- Carries the control cabinet, about 15 kg, and the right end of the operator's handle on a glass lifter.
- Datum: the centre line of a 50.8 mm square column, forward toward the operator; heights from a level 15 mm below the lowest column fixing.
- Column fixings: M8 bosses at heights of 15, 68, 295 and 348 mm. They hold the plate 13.6 mm off the column's outer face.
- Cabinet: M6 at 43 and 308 mm forward, at heights of 50 and 380 mm; an M5 earth bolt at 173 mm forward, 45 mm up.
- Handle: M8 rod, 480 mm forward, 22 mm up.
- Load: 150 N sideways at the handle. The lifter's mass counts.
- Outdoors; 40 a year.

Everything bolts to one plane, so I use a single sheet of 4.76 mm S235, cut by laser with all its holes and bent once.

A low nose reaches forward to the handle, while the main panel is 430 mm high for the cabinet. The nose is weakest against a sideways push where it leaves the panel, 68 mm high there: 150 N × 140 mm = 21 N·m, or 82 MPa.

The back edge is bent inward with a 6 mm radius. This return lies against the column's rear face and overlaps it by 22 mm, so the plate can't swing outward about its single row of bolts, and its edge is stiff.

A window of 208 by 210 mm behind the cabinet saves 1.6 kg. Its corners are rounded to 20 mm.

CAD program (build123d, mm):

```python
"""Right plate."""

from build123d import *

LIGHT = 4.76
CLEAR = {3: 3.4, 4: 4.5, 5: 5.5, 6: 6.6, 8: 9, 10: 11}
SOCKET = 50.8
HINGE_DEPTH = 185
UPRIGHT_BACK = HINGE_DEPTH - SOCKET / 2
PLATE_BOSSES = (237, 290, 517, 570)
SIDE_BOTTOM = 222
SIDE_TOP = 652
SIDE_FRONT = 525
SIDE_RETURN = 36
SIDE_BEND = 6
SIDE_WINDOW = (262, 470, 312, 522)  # depths, then heights
HANDLE_H = 244
HANDLE_DEPTH = 665
CAB_W = 324
CAB_H = 430
CAB_FRONT = 520
CAB_DEPTH, CAB_MID = CAB_FRONT - CAB_W / 2, SIDE_BOTTOM + CAB_H / 2
CAB_BOLTS = [(x, y) for x in (-135, 130) for y in (-165, 165)]
BOND_AT = (0, -170)
Y = Vector(0, 1, 0)
Z = Vector(0, 0, 1)
UP = (Align.CENTER, Align.CENTER, Align.MIN)
CUT = Mode.SUBTRACT


def pilot(d):
    return round(round(2 * d) / 2 - (0.5 if d > 13 else 0.2), 1)


def block(x, y, z, mode=Mode.ADD):
    with Locations((sum(x) / 2, sum(y) / 2, sum(z) / 2)):
        Box(abs(x[1] - x[0]), abs(y[1] - y[0]), abs(z[1] - z[0]), mode=mode)


def spin(profile, plane=Plane.XY, mode=Mode.ADD):
    """Revolves (diameter, z) corners about the plane's normal."""
    with BuildSketch(Plane(plane.origin, plane.x_dir, -plane.y_dir), mode=Mode.PRIVATE) as section:
        Polygon(*[(d / 2, z) for d, z in profile], align=None)
    revolve(section.sketch, Axis(plane.origin, plane.z_dir), mode=mode)


def drill(holes):
    for hole in holes:
        mouth = [(hole.d, 0)]
        if hole.tap:
            mouth = [(hole.d, hole.tap_depth), (hole.tap, hole.tap_depth), (hole.tap, 0)]
        if hole.sink:
            mouth = [(hole.d, (hole.sink - hole.d) / 2), (hole.sink, 0)]
        d = pilot(hole.d) if hole.ream else hole.d
        if hole.ream:
            mouth = [(hole.d, hole.depth), *mouth]
        spin([(0, 0), (0, hole.depth + 0.3 * d), (d, hole.depth), *mouth], Plane(hole.at, z_dir=hole.along), CUT)


def on_side(d, h):
    return d - HINGE_DEPTH, h - SIDE_BOTTOM


SIDE_BEND_AT = UPRIGHT_BACK + SIDE_BEND - HINGE_DEPTH
THROUGH_BOLTS = [*[(*p, CLEAR[6]) for p in CAB_BOLTS], (*BOND_AT, CLEAR[5])]
RIGHT_PLATE_CUTS = [(on_side(CAB_DEPTH - x, CAB_MID + y), d) for x, y, d in THROUGH_BOLTS]


def side_plate_outline(cuts, back=SIDE_BEND_AT):
    (front, top), (nose, bar) = on_side(SIDE_FRONT, SIDE_TOP), on_side(HANDLE_DEPTH, HANDLE_H)
    d0, d1, h0, h1 = SIDE_WINDOW
    with BuildSketch() as outline:
        Polygon((back, 0), (nose + bar, 0), (nose + bar, 2 * bar), (front, 2 * bar + 24), (front, top), (back, top), align=None)
        fillet(outline.vertices().filter_by(lambda v: v.X > 100), 10)
        with Locations(on_side((d0 + d1) / 2, (h0 + h1) / 2)):
            RectangleRounded(d1 - d0, h1 - h0, 20, mode=CUT)
        for at, d in [((nose, bar), CLEAR[8]), *[(on_side(HINGE_DEPTH, h), CLEAR[8]) for h in PLATE_BOSSES], *cuts]:
            with Locations(at):
                Circle(d / 2, mode=CUT)
    return outline.sketch


def bend(t, r, length, plane):
    """A quarter turn of sheet about the plane's normal, in its first quadrant."""
    with Locations(plane.location):
        Cylinder(r + t, length, arc_size=90, align=None)
        Cylinder(r, length, align=UP, mode=CUT)


cuts = RIGHT_PLATE_CUTS
holes = []
mirrored = False

high = SIDE_TOP - SIDE_BOTTOM
with BuildPart() as part:
    extrude(side_plate_outline(cuts), LIGHT)
    bend(LIGHT, SIDE_BEND, high, Plane((SIDE_BEND_AT, 0, LIGHT + SIDE_BEND), -Z, Y))
    block((SIDE_BEND_AT - SIDE_BEND - LIGHT, SIDE_BEND_AT - SIDE_BEND), (0, high), (LIGHT + SIDE_BEND, LIGHT + SIDE_RETURN))
    if mirrored:
        mirror(about=Plane.XY, mode=Mode.REPLACE)
    drill(holes)

result = part.part
```
